A blind person steers a guide robot with one hand resting on this part, which passes the hand's force to a sensor below.

- The sensor is a ring, 52 mm across and 5 mm thick, whose top face is the datum. The part is held by four M3 screws from below, on a 45 mm circle at 45° to the direction of travel.
- Only the ring's four corners may be touched. Its centre, with screw heads 3 mm high, and the slotted blades 19 to 22.3 mm out on the main axes have to stay free.
- A collar, 56 mm across, closes the ring from below.
- A vibrator, 10 mm across and 3 mm thick, has to be felt in the palm.
- A fixed cover lies 14 mm below the datum.
- Loads are 60 N level in any direction and 300 N down. Five a year.

A palm rests best on a smooth, rounded body, so the outside is an ellipsoid with axes of 98, 70 and 28 mm, its nose tilted up 10°. It is cut flat 12.5 mm below the datum, which leaves 1.5 mm above the fixed cover.

Every other shape is on the underside. A 52.3 mm seat centres the sensor ring, and a 56.4 mm opening takes the collar. Above the ring, a recess 36 mm across and 6 mm deep clears the screw heads, and a shallow cross, 1 mm deep, frees the blades. The screws then clamp the ring at its corners, and a level push goes through the spokes. The vibrator's pocket opens from the recess, close under the palm.

Four blind holes take melted-in M3 inserts. Five curved pieces a year with such an inside suit nylon powder printing; the grip is then painted.

Two sizes see to it that only the corners are clamped, and firmly. The opening starts 4.5 mm below the datum, 0.5 mm above the ring's underside, so that the collar presses on the ring alone. With the step level with the underside, the collar would land on grip and ring at once, and a seat printed 0.2 mm too deep would leave the ring loose. And the arms of the cross are 53 mm long, past the ring's edge: if they ended with the slots, 22.3 mm out, the seat would still touch the ring's 3.7 mm rim outside each slot. The collar must not touch that rim from below either, so its designer is asked for the same cross in its top, 53 mm long and 1 mm deep.

The model, in build123d:

```python
"""Grip. The palm piece, with a seat for the sensor ring. X is forward and Z is 0 at the ellipsoid's middle; the datum is at Z -1, and the ring's centre at X -5."""

import math
from build123d import *

BOND = 0.15  # glue line
HEAD_TOP = 941
GRIP_Z = 956
GRIP_PITCH = 10
GRIP_HALF = (49, 35, 14)
GRIP_NECK = 56
COLLAR_GAP = 0.5  # between collar and step, so that the collar presses on the ring alone
GRIP_NECK_X = -5
RING_D = 52
RING_T = 5
RING_Z = 950
RING_SCREWS = 45
BLADE_R = 19
BLADE_L = 20
GRIP_RECESS, VIBRATOR = 6, (10, 3)
GRIP_FLOOR = HEAD_TOP + 1.5


def polar(r, angle, about=(0, 0)):
    return (about[0] + r * math.cos(math.radians(angle)), about[1] + r * math.sin(math.radians(angle)))


FLIP = Rot(180, 0, 0)
RING_HOLES = [polar(RING_SCREWS / 2, 45 + 90 * k) for k in range(4)]
HANGING = (Align.CENTER, Align.CENTER, Align.MAX)


def bore(places, d, depth):
    """Flat-bottomed holes down the Z of each place."""
    with Locations(*places):
        Cylinder(d / 2, depth, align=HANGING, mode=Mode.SUBTRACT)


def free_blades(place, depth):
    """A recess down the Z of the place for the screw heads, and a shallow cross over the blades and past the ring's edge."""
    bore([place], 2 * BLADE_R - 2, depth)
    with Locations(place):
        for angle in (0, 90):
            Box(RING_D + 1, BLADE_L + 1, 1, rotation=(0, 0, angle), align=HANGING, mode=Mode.SUBTRACT)


seat = RING_Z + RING_T - GRIP_Z
with BuildPart() as part:
    add(Rot(0, -GRIP_PITCH, 0) * Solid.make_sphere(1, Plane.YZ).transform_geometry(Matrix([[GRIP_HALF[0], 0, 0, 0], [0, GRIP_HALF[1], 0, 0], [0, 0, GRIP_HALF[2], 0], [0, 0, 0, 1]])))
    split(bisect_by=Plane.XY.offset(GRIP_FLOOR - GRIP_Z))
    centre = Pos(GRIP_NECK_X, 0, seat)
    bore([centre * Pos(0, 0, COLLAR_GAP - RING_T)], GRIP_NECK + 0.4, 20)
    bore([centre], RING_D + 0.3, 20)
    free_blades(centre * FLIP, GRIP_RECESS)
    bore([centre * FLIP], VIBRATOR[0] + 2 * BOND, GRIP_RECESS + VIBRATOR[1])
    bore([centre * Pos(p) * FLIP for p in RING_HOLES], 4, 6.5)

result = part.part
```
